This part is the body of a small electric motor. It joins both ends, holds the stator and sheds its heat. Distances run from its front face; angles run anticlockwise seen from behind, with the cable side at 90°.

- Length between the end parts: 102 mm. Their spigots are 52.42 mm (front) and 54.42 mm (rear), up to 6 mm long, with O-rings.
- Stator: 54.08 mm across, from 15 to 59.8 mm, entering from behind. It must not turn under 3.81 N m, even at 105 °C. It has a 3.1 mm notch at 90°, 0.8 mm deep.
- M3 screws on a 31.5 mm radius: four in front from 32.5°, the same four behind plus four from 57.5°. One 2 mm dowel per end, radius 29.9 mm, 247.5°.
- M5 heads, 8.5 mm across, pass along the corners on a 70 mm circle.
- Cable side: four M2.5 cap screws at ±12.5 mm, 55.5 and 73.5 mm back; two plugs, together 10 x 7 mm, centred near 71.5 mm; an earth screw.
- Bay 66 mm square; IP65; 20,000 a year.

The section is constant except for its bores, so I extrude it in 6063-T6, which also conducts heat well. The outline is a 60 mm square with 10 mm corner channels; an M5 head clears their sides by 0.5 mm.

The bores step up toward the rear: 52.5, 54 and 54.5 mm. The stator drops in from behind and stops on the first step. One chucking bores them all, so both ends line up. The wall round the stator is 3 mm at the flats.

The 54 mm seat grips the stator with 0.08 mm. Heating by 85 K takes back 11e-6 × 54 × 85 = 0.05 mm, and tolerances may take more, so a tapped hole over the notch holds a set screw.

An 11.6 x 8.6 mm window passes the plugs. The cap's screw holes are blind, 4.4 mm deep, so water can't follow the threads inside. Paint covers the outside, except under the earth lug.

The model, in FreeCAD:

```python
"""Housing. Its front face is at z = 0, z runs rearward and y to the cable side.

Constants that end in _Z count from the motor's mounting face, FLANGE_T ahead of that front face.
"""

from math import cos, hypot, radians, sin

import FreeCAD as App
import Part
from FreeCAD import Vector

FRAME, BAND, LOBE_R, CHANNEL_R = 60, 40, 3, 4.5
HALF = FRAME / 2
FLANGE_T = 8
HOUSING_L = 102
TIE_R, TIE_ANGLE, COVER_ANGLE = 31.5, 122.5, 57.5  # two pinwheels of M3 screws
TIE_THREAD = 9.5
TIE_DRILL = 11.5
DOWEL_R = 29.9
DOWEL_ANGLE = 247.5
DOWEL_TIGHT, DOWEL_FREE, DOWEL_DEPTH = 2, 2.2, 3.6  # H7 on an m6 pin, and a slip hole
FRONT_BORE = 52.5
REAR_BORE = 54.5
STATOR_D = 54
STATOR_Z = 23
STATOR_SHEET = 0.35
STATOR_SHEETS = 128
STACK_L = STATOR_SHEET * STATOR_SHEETS
STATOR_END = STATOR_Z + STACK_L
SET_SCREW_Z = 65.5
POWER_CAP_Z = 71.5
POWER_SCREW_X = 12.5
POWER_SCREW_YS = (8, -10)
CAP_THREAD, CAP_DRILL = 3.7, 4.4  # blind, so that no water follows the screws
WINDOW, WINDOW_Z, WINDOW_R = (11.6, 8.6), 79.5, 1.6
EARTH_X = -4.4
EARTH_Z = 69.5


def polar(r, angle):
    return r * cos(radians(angle)), r * sin(radians(angle))


def circle_of(r, count, start=0):
    return [polar(r, start + 360 * k / count) for k in range(count)]


TIES, COVER_TIES = circle_of(TIE_R, 4, TIE_ANGLE), circle_of(TIE_R, 4, COVER_ANGLE)
DOWEL = polar(DOWEL_R, DOWEL_ANGLE)
POWER_SCREWS = [(side * POWER_SCREW_X, y) for y in POWER_SCREW_YS for side in (-1, 1)]

FRONTWARD, REARWARD, INWARD = Vector(0, 0, -1), Vector(0, 0, 1), Vector(0, -1, 0)


def bore_of(profile):
    """Solid of revolution about z from its (r, z) profile."""
    points = [(0, profile[0][1]), *profile, (0, profile[-1][1])]
    wire = Part.makePolygon([Vector(r, 0, z) for r, z in points + points[:1]])
    return Part.Face(wire).revolve(Vector(0, 0, 0), Vector(0, 0, 1), 360)


def edges_of_length(shape, length):
    return [e for e in shape.Edges if abs(e.Length - length) < 1e-5]


def frame():
    """The body: a square with a channel at each corner for the mounting screws."""
    wide = Part.makeBox(FRAME, BAND, HOUSING_L, Vector(-HALF, -BAND / 2, 0))
    tall = Part.makeBox(BAND, FRAME, HOUSING_L, Vector(-BAND / 2, -HALF, 0))
    body = wide.fuse(tall).removeSplitter()
    for radius, outer in ((LOBE_R, True), (CHANNEL_R, False)):
        edges = [e for e in edges_of_length(body, HOUSING_L)
                 if (hypot(e.CenterOfMass.x, e.CenterOfMass.y) > HALF) == outer]
        body = body.makeFillet(radius, edges)
    return body


def mouth(r, z, way):
    """A 30 degree lead-in for an O-ring, from the face inward."""
    return [(r + 0.5, z), (r, z + way * 0.9)]


def drill(start, way, *steps):
    """Cutters for a hole, one per step (diameter, depth), all from the same start."""
    return [Part.makeCylinder(d / 2, depth, start, way) for d, depth in steps]


STATOR_SEAT = (STATOR_Z - FLANGE_T, STATOR_END - FLANGE_T + 1)
HOUSING_BORE = [*mouth(FRONT_BORE / 2, 0, 1), (FRONT_BORE / 2, STATOR_SEAT[0]), (STATOR_D / 2, STATOR_SEAT[0]), (STATOR_D / 2, STATOR_SEAT[1]),
                (REAR_BORE / 2, STATOR_SEAT[1] + 1), *mouth(REAR_BORE / 2, HOUSING_L, -1)[::-1]]

part = frame().cut(bore_of(HOUSING_BORE))

holes = []
for x, y in TIES:
    holes += drill(Vector(x, y, 0), REARWARD, (3, TIE_THREAD), (2.5, TIE_DRILL))
holes += drill(Vector(*DOWEL, 0), REARWARD, (DOWEL_TIGHT, DOWEL_DEPTH))
for x, y in TIES + COVER_TIES:
    holes += drill(Vector(x, y, HOUSING_L), FRONTWARD, (3, TIE_THREAD), (2.5, TIE_DRILL))
holes += drill(Vector(*DOWEL, HOUSING_L), FRONTWARD, (DOWEL_FREE, DOWEL_DEPTH))
for x, y in POWER_SCREWS:
    holes += drill(Vector(x, HALF, POWER_CAP_Z - FLANGE_T - y), INWARD, (2.5, CAP_THREAD), (2.05, CAP_DRILL))

# Window for the inner plugs, and holes for the earth screw and the stator's set screw
window = Part.makeBox(WINDOW[0], 6, WINDOW[1],
                      Vector(-WINDOW[0] / 2, HALF - 6, WINDOW_Z - FLANGE_T - WINDOW[1] / 2))
holes.append(window.makeFillet(WINDOW_R, edges_of_length(window, 6)))
for x, z in ((EARTH_X, EARTH_Z), (0, SET_SCREW_Z)):
    holes += drill(Vector(x, HALF, z - FLANGE_T), INWARD, (3, 6))

for hole in holes:
    part = part.cut(hole)

result = part.removeSplitter()
Part.show(result)
```
